- Moving body of a weld head: it guides two sprung rods and is driven by an air cylinder.
- Datum: centre of the guide carriage's face; y forward, z up.
- Carriage: 27 wide, four M3 threads at x ±10, z ±10, 3.5 deep.
- Rods: upright at x ±15, y 37, in flanged bushes of 10 mm outside diameter, 10 long with their 14 × 2 flanges.
- Each rod has a collar 12 wide, 17 deep, 24 high, which must travel 16, stop at both ends and not turn.
- A spring barrel, M16 × 1, screws in over each rod.
- Drive: an M5 cap screw hanging at y 7, its head under z 28; it must float sideways.
- Two optical switches sit behind the collars. Their leads leave through a 6 mm hole in the left side, seen from the front, at y 20.5, z -19.
- A sheet cover is held by an M3 screw in each side, at y 30, z -32.
- Fixed parts leave 106 of height, less a 15 stroke.
- Load: 62 N up at each tip, 22 off the rod's axis.
- 200 a year.

One milled 6061 block, 53 × 50 × 72 mm, keeps both rods parallel to the carriage. A groove 27.1 wide and 1 deep in its back locates it on the carriage.

A front window holds collars and switches. It is 40 high, which is the 24 mm collar plus 16 of travel, so its ends are the rods' stops. It is 42.2 wide, which leaves 0.1 between each collar's flat side and the wall, and so keeps the rod from turning. The carriage screws are reached through it.

The bushes sit above and below the window, 56 mm apart between centres. Each takes 62 × 22 / 56 = 24 N. Each pair of seats is reamed in line, since the rod runs in both.

The T-slot at the top of the back has 0.4 mm beside the screw's shank and 0.1 over its head. The cylinder pushes and pulls without side load. The barrels' threads are cut in the 18 mm of metal above the window.

CAD program (build123d, mm):

```python
"""Spring block. Its front faces -y and its underside is z = 0; the centre of the carriage's face is at (0, -23, 40).
The heights among the constants are above the floor, where the underside is at 862."""

import math
from collections import namedtuple
from build123d import *

UP = (0, 0, 1)
DOWN = (0, 0, -1)
RIGHT = (1, 0, 0)
BACK = (0, 1, 0)
FRONT = (0, -1, 0)
SIDES = (-1, 1)
ON = (Align.CENTER, Align.CENTER, Align.MIN)
COARSE = {2.5: 0.45, 3: 0.5, 4: 0.7, 5: 0.8, 6: 1, 8: 1.25, 10: 1.5, 12: 1.75}
CLEAR = {2.5: 2.9, 3: 3.4, 4: 4.5, 5: 5.5, 6: 6.6, 8: 9, 12: 13}
TAP_DRILL = {2.5: 2.05, 3: 2.5, 4: 3.3, 5: 4.2, 6: 5, 8: 6.8, 16: 15}
DRILL_POINT = 118
BASE_T = 11
REGISTER, REGISTER_PLAY = 1, 0.1  # the groove's depth, which is also that of the guide rail's seat in its base, and the groove's play on the carriage
CARRIAGE_Z = 902
BLOCK_W, BLOCK_BACK, BLOCK_FRONT, BLOCK_Z0, BLOCK_Z1 = 53, -22, -72, 862, 934
WINDOW_Z0, WINDOW_Z1, WINDOW_FLOOR, WINDOW_R = 876, 916, -40, 4.2
T_HEAD_W, T_HEAD_H, T_NECK_W, T_NECK_H, T_DEEP, T_R = 13, 5.1, 5.8, 4, 14, 1.7  # the coupling screw floats here
LEAD_HOLE, LEAD_Y, LEAD_Z = 6, -43.5, 883  # the force switches' leads leave here
HEAD_COVER_SCREW = (-53, 870)
PLUNGER_X = 15
PLUNGER_Y = -60
COLLAR_W = 12
COLLAR_PLAY = 0.1
WINDOW_W = 2 * (PLUNGER_X + COLLAR_PLAY) + COLLAR_W
BEAM_Z = 899
SENSOR_H = 6
SENSOR_EAR = 6.5
SENSOR_HOLES = 7
FLAG_T = 0.76
SENSOR_X = PLUNGER_X - (COLLAR_W + FLAG_T) / 2
SENSOR_SCREW_Z = BEAM_Z + (SENSOR_H + SENSOR_EAR) / 2
BARREL_SEAT = 10
BARREL_TAPPED = 8
BARREL_D = 16
Drilling = namedtuple("Drilling", "at along d depth end thread sink", defaults=("through", 0, 0))


def tapped(at, along, d, thread, through=False):
    return Drilling(at, along, d, thread if through else thread + 3 * COARSE[d], "through" if through else "point", thread)


GUIDE_H = 13  # height from the rail's underside to the carriage's top
GUIDE_W = 27  # carriage width
GUIDE_BX = 20  # carriage holes' pitch along the rail
GUIDE_BY = 20  # carriage holes' pitch across
BUSH_OD = 10  # outside diameter
CARRIAGE_SCREWS = [(i * GUIDE_BY / 2, CARRIAGE_Z + k * GUIDE_BX / 2) for i in SIDES for k in SIDES]
CARRIAGE_Y = REGISTER - BASE_T - GUIDE_H
BLOCK_H = BLOCK_Z1 - BLOCK_Z0
SENSOR_SCREWS = [i * SENSOR_X + k * SENSOR_HOLES / 2 for i in SIDES for k in SIDES]
BLOCK_BACK_HOLES = [Drilling((x, CARRIAGE_Y, z - BLOCK_Z0), FRONT, CLEAR[3], CARRIAGE_Y - WINDOW_FLOOR) for x, z in CARRIAGE_SCREWS]
BLOCK_TOP_HOLES = [hole for i in SIDES for hole in (Drilling((i * PLUNGER_X, PLUNGER_Y, BLOCK_H), DOWN, BARREL_D, BARREL_SEAT, "flat", BARREL_TAPPED),
                                                    Drilling((i * PLUNGER_X, PLUNGER_Y, BLOCK_H), DOWN, BUSH_OD, BLOCK_H, "reamed"))]
BLOCK_JIG_HOLES = ([tapped((x, WINDOW_FLOOR, SENSOR_SCREW_Z - BLOCK_Z0), BACK, 2.5, 6.5) for x in SENSOR_SCREWS]
                   + [tapped((i * BLOCK_W / 2, HEAD_COVER_SCREW[0], HEAD_COVER_SCREW[1] - BLOCK_Z0), (-i, 0, 0), 3, 6.5) for i in SIDES]
                   + [Drilling((-BLOCK_W / 2, LEAD_Y, LEAD_Z - BLOCK_Z0), RIGHT, LEAD_HOLE, (BLOCK_W - WINDOW_W) / 2 + 1)])


def at(x, y, z, up=UP, along=None):
    """A place, with the piece's z toward up and its x toward along."""
    return Location(Plane((x, y, z), along or (BACK if abs(up[0]) > 0.9 else RIGHT), up))


def facing_front(y):
    """A sketch plane at y, on which x runs right and z up; it looks to the front."""
    return Plane.XZ.offset(-y)


def drill(holes):
    """Cuts drilled and tapped holes into the piece that is being built."""
    for hole in holes:
        core = TAP_DRILL[hole.d] if hole.thread else hole.d
        with Locations(at(*hole.at, hole.along)):
            Cylinder(core / 2, hole.depth, align=ON, mode=Mode.SUBTRACT)
            if hole.thread:
                Cylinder(hole.d / 2, hole.thread, align=ON, mode=Mode.SUBTRACT)
            if hole.sink:
                Cone(hole.sink / 2, 0, hole.sink / 2, align=ON, mode=Mode.SUBTRACT)
            if hole.end == "point":
                with Locations((0, 0, hole.depth)):
                    Cone(core / 2, 0, core / 2 / math.tan(math.radians(DRILL_POINT / 2)), align=ON, mode=Mode.SUBTRACT)


with BuildPart() as block:
    with Locations((0, BLOCK_BACK, 0)):
        Box(BLOCK_W, BLOCK_BACK - BLOCK_FRONT, BLOCK_H, align=(Align.CENTER, Align.MAX, Align.MIN))
        Box(GUIDE_W + REGISTER_PLAY, REGISTER, BLOCK_H, align=(Align.CENTER, Align.MAX, Align.MIN), mode=Mode.SUBTRACT)
    with BuildSketch(facing_front(WINDOW_FLOOR)):  # room for collars and switches
        with Locations((0, (WINDOW_Z0 + WINDOW_Z1) / 2 - BLOCK_Z0)):
            RectangleRounded(WINDOW_W, WINDOW_Z1 - WINDOW_Z0, WINDOW_R)
    extrude(amount=WINDOW_FLOOR - BLOCK_FRONT, mode=Mode.SUBTRACT)
    with BuildSketch(facing_front(BLOCK_BACK)):  # T-slot for the coupling screw
        with Locations((0, BLOCK_H - T_NECK_H - T_HEAD_H / 2)):
            RectangleRounded(T_HEAD_W, T_HEAD_H, T_R)
        with Locations((0, BLOCK_H - T_NECK_H / 2)):
            Rectangle(T_NECK_W, T_NECK_H)
    extrude(amount=T_DEEP, mode=Mode.SUBTRACT)
    drill(BLOCK_BACK_HOLES + BLOCK_TOP_HOLES + BLOCK_JIG_HOLES)

result = block.part
```
